Half of the V-0 housing of an indoor 600 V current transformer, later filled with resin. Datum: window axis at the outer face; z into the case, y up, x right seen from the open side.

1. At the joint, z 27.85: outline 114 mm square, corners R6, window 38.
2. The mating half has a lip 1.2 thick and 3.3 high, set 1.3 in from outline and window. Its sockets at (±50.5, ±32) narrow from 4.2 to 3.8 over 25 mm.
3. Steel tubes, 14 outside, pass through at (±45, −44).
4. A 9 mm square post comes from inside through the top at x −43.5, z 14. Its 14 mm flange stops at y 52.7. It takes 2 N m.
5. Centre a coil until the resin sets: 105.4 outside, 46.8 bore, 47.8 long, middle at z 28.
6. Match pouring notches at x ±26, 14 wide, 6 deep.
7. 10,000 a year; one side movement.

The housing must insulate, resist flame and hold several close fits at 10,000 a year, so it is injection moulded in PBT-GF30 V0. The tool opens along the window's axis, with 2.5 mm walls and 1° of draft. Its one slide forms the post's hole.

That hole is 0.04 mm smaller than the post, and the wall there is 4 mm thick. At 2 N m the flats press on it with 22 MPa at most.

A rebate 3 mm deep takes the lip and leaves 0.2 mm for glue. Four pegs, 4.5 mm at the root, reach 8 mm past the case's middle and have about 0.1 mm of play a side at the joint. Ribs 21 mm high tie them to the side walls. A shallow dimple in the face thins the thick spot over each peg.

Six tapered guides on the window tube stop about 1 mm short of the coil, and six ribs 1.1 mm high on the floor stop 0.5 mm short. They centre it and let resin flow round it.

The part in CadQuery (millimetres):

```python
"""Front shell."""

from math import radians, tan
import cadquery as cq

SIZE = 114  # width and height, at the seam
DEPTH = 56
CORNER = 6
EDGE = 1.5  # round the faces
SEAM = 0.3  # the line that stays between the rims when the lip has bottomed
WINDOW = 38  # clear bore, for one primary cable
WINDOW_EDGE = 1
HOLE_PITCH, HOLE_DROP = 90, 44  # apart; below the window's axis
BUSH = 14
BUSH_PLAY, CHAMFER = 0.05, 0.7  # in its holes; lead-in there and on the pegs
PEG_X, PEG_Y = 50.5, 32
SINK, SINK_DEPTH = 6, 0.5  # dimples in the front face, over the pegs
DRAFT, FINE_DRAFT, LIP_DRAFT = 1, 0.5, 3  # walls; ribs and pins; the stepped rim
WALL, ROOT, RIB = 2.5, 0.7, 1.5  # wall, its inside radius, ribs
LIP, LIP_HEIGHT, GLUE = 1.2, 3, 0.2  # stepped rim and its bond line
PEG, PEG_REACH = 4.5, 8  # width at the root; reach beyond the seam
SPACERS, SPACER_LENGTH, SPACER_PLAY = 6, 16, 0.5  # ribs across the turns keep the coil off the floors until the resin has set
GUIDE, GUIDE_DRAFT, GUIDE_PLAY = 2, 4, 0.5  # round tapered ribs centre it on the window tube: radius, taper, play at their feet
POUR_X, POUR_WIDTH, POUR_DEPTH, POUR_DRAFT = 26, 14, 6, 10  # notches to pour and to vent, under the rating label
GATE, GATE_DEPTH = 6, 1.8  # in the full wall under one notch, where the label hides its stub
POST, POST_CORNER = 9, 0.4  # square
POST_X, POST_PITCH = 43.5, 28
SEAT_DEPTH, POST_GRIP = 4.3, 0.04  # from the outline at the seam in to the flange, of which the draft leaves 4.0 of wall at the post; the hole is so much smaller than the square
FLANGE = 14
CORE_BORE, CORE_OUTSIDE, CORE_WIDTH = 57, 96, 38  # 7 cm2 of steel, 0.1 T at 2.5 VA and 60 Hz
CUP = 1.5
BED = 0.7
LAYER = 2.2  # the enamelled wire, and 0.85 for its bow along the flats
WRAP, WRAP_PILE = 0.5, 0.2  # tape on the faces; its laps pile up so much more in the bore, and less outside
HALF = DEPTH / 2
RIM = HALF - SEAM / 2
SEAT = SIZE / 2 - SEAT_DEPTH  # above the window's axis
POST_Z = HALF - POST_PITCH / 2  # from a shell's face
CORE_MEAN = (CORE_OUTSIDE + CORE_BORE) / 4
COIL = BED + CUP + LAYER + WRAP  # over the core
HOLES = [(-HOLE_PITCH / 2, -HOLE_DROP), (HOLE_PITCH / 2, -HOLE_DROP)]


def lean(height, draft=DRAFT):
    return height * tan(radians(draft))


def tapered(diameter, height, draft=DRAFT):
    """A drafted round that stands on z = 0 and has this diameter at its top."""
    return cq.Solid.makeCone(diameter / 2 + lean(height, draft), diameter / 2, height)


def drafted_square(inset, depth, draft=DRAFT):
    """A rounded square, this far inside the outline, that narrows downwards from the rim."""
    outline = (
        cq.Sketch()
        .rect(SIZE - 2 * inset, SIZE - 2 * inset)
        .vertices()
        .fillet(CORNER - inset)
    )
    return cq.Workplane(origin=(0, 0, RIM)).placeSketch(outline).extrude(-depth, taper=draft)


def shell_room():
    """The hollow of the shell, less all that stands in it."""
    height = RIM - WALL
    room = (
        drafted_square(WALL, height)
        .cut(tapered(WINDOW + 2 * WALL, RIM))
        .faces("<Z")
        .edges()
        .fillet(ROOT)
    )
    guide = tapered(2 * (GUIDE - lean(height, GUIDE_DRAFT)), height, GUIDE_DRAFT)
    guides = (
        cq.Workplane(origin=(0, 0, WALL))
        .polarArray(CORE_BORE / 2 - COIL - WRAP_PILE - GUIDE_PLAY - GUIDE, 30, 360, SPACERS)
        .eachpoint(lambda place: guide.moved(place), True)
    )
    spacers = (
        cq.Workplane(origin=(0, 0, WALL))
        .polarArray(CORE_MEAN, 30, 360, SPACERS)
        .rect(RIB, SPACER_LENGTH)
        .extrude(HALF - WALL - CORE_WIDTH / 2 - COIL - SPACER_PLAY, taper=DRAFT)
    )
    # pad over the terminal's flange
    pad_y = SEAT - lean(POST_Z - FLANGE / 2 - WALL, FINE_DRAFT)
    pad = (
        cq.Workplane(origin=(-POST_X, pad_y + FLANGE / 2, WALL))
        .rect(FLANGE, FLANGE)
        .extrude(POST_Z + FLANGE / 2 - WALL, taper=FINE_DRAFT)
    )
    # ties from the pegs to the sides
    ties = (
        cq.Workplane(origin=(0, 0, WALL))
        .rarray(SIZE, 2 * PEG_Y, 2, 2)
        .rect(SIZE - 2 * PEG_X, RIB)
        .extrude(height - LIP_HEIGHT - 1, taper=FINE_DRAFT)
    )
    return room.cut(guides).cut(spacers).cut(pad).cut(ties)


def terminal_seat():
    """The square hole through the shell's top wall."""
    return (
        cq.Workplane("XZ", origin=(-POST_X, SIZE / 2, POST_Z))
        .rect(POST - POST_GRIP, POST - POST_GRIP)
        .extrude(SEAT_DEPTH + RIB)
        .edges("|Y")
        .fillet(POST_CORNER)
    )


def pour_notches(height=2 * POUR_DEPTH):
    """Two notches in the rim of the shell's top wall."""
    foot = POUR_WIDTH / 2
    top = foot + lean(height, POUR_DRAFT)
    notches = cq.Workplane("XZ", origin=(0, SIZE / 2, HALF - POUR_DEPTH))
    for x in (-POUR_X, POUR_X):
        notches = notches.polyline(
            [(x - foot, 0), (x + foot, 0), (x + top, height), (x - top, height)]
        ).close()
    return notches.extrude(SIZE / 2 - SEAT)


def shell_base():
    """The face lies on z = 0, the top is +y, and the terminal is on the -x side."""
    shell = (
        drafted_square(0, RIM)
        .faces("<Z")
        .edges()
        .fillet(EDGE)
        .cut(tapered(WINDOW, RIM))
        .faces("<Z")
        .edges(cq.selectors.RadiusNthSelector(-1))
        .fillet(WINDOW_EDGE)
        .cut(shell_room())
    )
    shell = (
        shell.copyWorkplane(cq.Workplane(origin=(0, 0, WALL)))
        .pushPoints(HOLES)
        .cskHole(BUSH + 2 * BUSH_PLAY, BUSH + 2 * CHAMFER, 90, 2 * WALL)
        .cut(terminal_seat())
    )
    # the gate's stub, trimmed level with the seam
    stub = cq.Workplane(
        origin=(POUR_X, SIZE / 2 - SEAM / 2, HALF - POUR_DEPTH - GATE_DEPTH / 2)
    ).box(GATE, SEAM, GATE_DEPTH)
    return shell.union(stub)


def make_peg():
    """A drafted peg with a chamfered tip, that stands on z = 0."""
    length = HALF + PEG_REACH - WALL
    tip = PEG / 2 - lean(length, FINE_DRAFT)
    return (
        cq.Workplane("XZ")
        .polyline(
            [
                (0, 0),
                (PEG / 2, 0),
                (tip + lean(CHAMFER, FINE_DRAFT), length - CHAMFER),
                (tip - CHAMFER, length),
                (0, length),
            ]
        )
        .close()
        .revolve(360, (0, 0, 0), (0, 1, 0))
        .val()
    )


def make_front_shell():
    near = WALL - LIP - GLUE
    rebate = drafted_square(near, LIP_HEIGHT, LIP_DRAFT).cut(
        tapered(WINDOW + 2 * near, LIP_HEIGHT, LIP_DRAFT).moved(
            cq.Location(cq.Vector(0, 0, RIM - LIP_HEIGHT))
        )
    )
    ball = (SINK**2 / 4 + SINK_DEPTH**2) / (2 * SINK_DEPTH)
    peg = make_peg()
    pegs = (
        cq.Workplane(origin=(0, 0, WALL))
        .rarray(2 * PEG_X, 2 * PEG_Y, 2, 2)
        .eachpoint(lambda place: peg.moved(place), True)
    )
    dimples = (
        cq.Workplane(origin=(0, 0, SINK_DEPTH - ball))
        .rarray(2 * PEG_X, 2 * PEG_Y, 2, 2)
        .sphere(ball)
    )
    return shell_base().cut(rebate).cut(pour_notches()).union(pegs).cut(dimples)


result = make_front_shell()
```
